The milling machine's hollow base is also its coolant sump. Coolant from the chip tray runs across the base's flat top and drops through two openings, and each needs a plate that keeps chips out.

An opening is an 80 mm hole with a recess round it, 97 mm across and 2 mm deep. At one of the two, the end of the return hose, 24 mm outside, must pass through the middle of the plate. One piece should fit both openings.

Up to 25 l/min of water-based coolant comes back in all. Chips over about 4 mm should stay above. The plate must lift out by hand for cleaning, and nothing but the hose may stand above the base's top, where it would dam up the coolant.

We build 200 machines a year, so 400 plates.

The plate is flat, cut by laser from 2 mm DC01 sheet and zinc-plated against the coolant. It is 96 mm across, so it lies flush in the recess with 0.5 mm of play all round. An 8 mm rim rests on the ledge, and no screws are needed.

The 48 holes of 4 mm hold back larger chips. They stand on circles of 42, 56 and 70 mm, so that the outermost end 3 mm inside the opening. Together they open 48 x 12.6 = 603 mm². If all 25 l/min went through one plate, it would flow at 0.7 m/s. Such holes pass about 0.6 of the ideal flow, so the coolant would have to stand (0.69 / 0.6)² / (2 x 9.81) = 0.068 m deep on the base. Shared by both plates, it stands a quarter as deep, 17 mm, so neither may be left to clog.

The 26 mm hole in the middle passes the hose with 1 mm to spare all round. At the other opening it is a finger grip, but left open there it would let chips up to 26 mm across fall through, and the limit is 4 mm. The 200 plates that go there therefore have a cup tacked on underneath round the hole before plating. Its wall, a rolled strip, and its floor are cut by laser from 1 mm DC01 sheet, with 67 holes of 4 mm, which the sums above leave out. At 36 mm across and 25 mm deep, the cup clears the inner circle of holes and leaves room for a finger to hook under the plate. The same cut plate still serves both openings, but with the cup on it no longer lets the hose through. The 400 plates are then of two kinds, 200 with a cup and 200 without, so the need for one piece is missed, and after cleaning each must go back to its own opening.

The part in OpenSCAD (millimetres):

```openscad
// Strainer.

$fn = 96;

eps = 0.01;

d = 96;
thickness = 2;
bore_d = 26;
hole_d = 4;

// [pitch circle diameter, number of holes]
rings = [[42, 12], [56, 16], [70, 20]];

// The cup keeps chips out of the middle hole. Set false for the opening with the hose.
has_cup = true;
cup_d = 36;
cup_deep = 25;
cup_sheet = 1;
cup_rings = [[12, 6], [24, 12]];  // in its floor, round a hole in the middle
cup_rows = [7, 13, 19];  // heights of the holes in its wall, from the floor's underside
cup_row_holes = 16;

module bore(d) {
    translate([0, 0, -eps])
        cylinder(d = d, h = thickness + 2 * eps);
}

module polar_holes(d, count) {
    for (k = [0 : count - 1])
        rotate([0, 0, 360 * k / count])
            translate([d / 2, 0, 0])
                bore(hole_d);
}

module cup() {
    translate([0, 0, -cup_deep])
        difference() {
            cylinder(d = cup_d, h = cup_deep + eps);
            translate([0, 0, cup_sheet])
                cylinder(d = cup_d - 2 * cup_sheet, h = cup_deep);
            bore(hole_d);
            for (ring = cup_rings)
                polar_holes(ring[0], ring[1]);
            for (z = cup_rows)
                for (k = [0 : cup_row_holes - 1])
                    rotate([0, 0, 360 * k / cup_row_holes])
                        translate([0, 0, z])
                            rotate([0, 90, 0])
                                cylinder(d = hole_d, h = cup_d);
        }
}

union() {
    difference() {
        cylinder(d = d, h = thickness, $fn = 192);
        bore(bore_d);
        for (ring = rings)
            polar_holes(ring[0], ring[1]);
    }
    if (has_cup)
        cup();
}
```
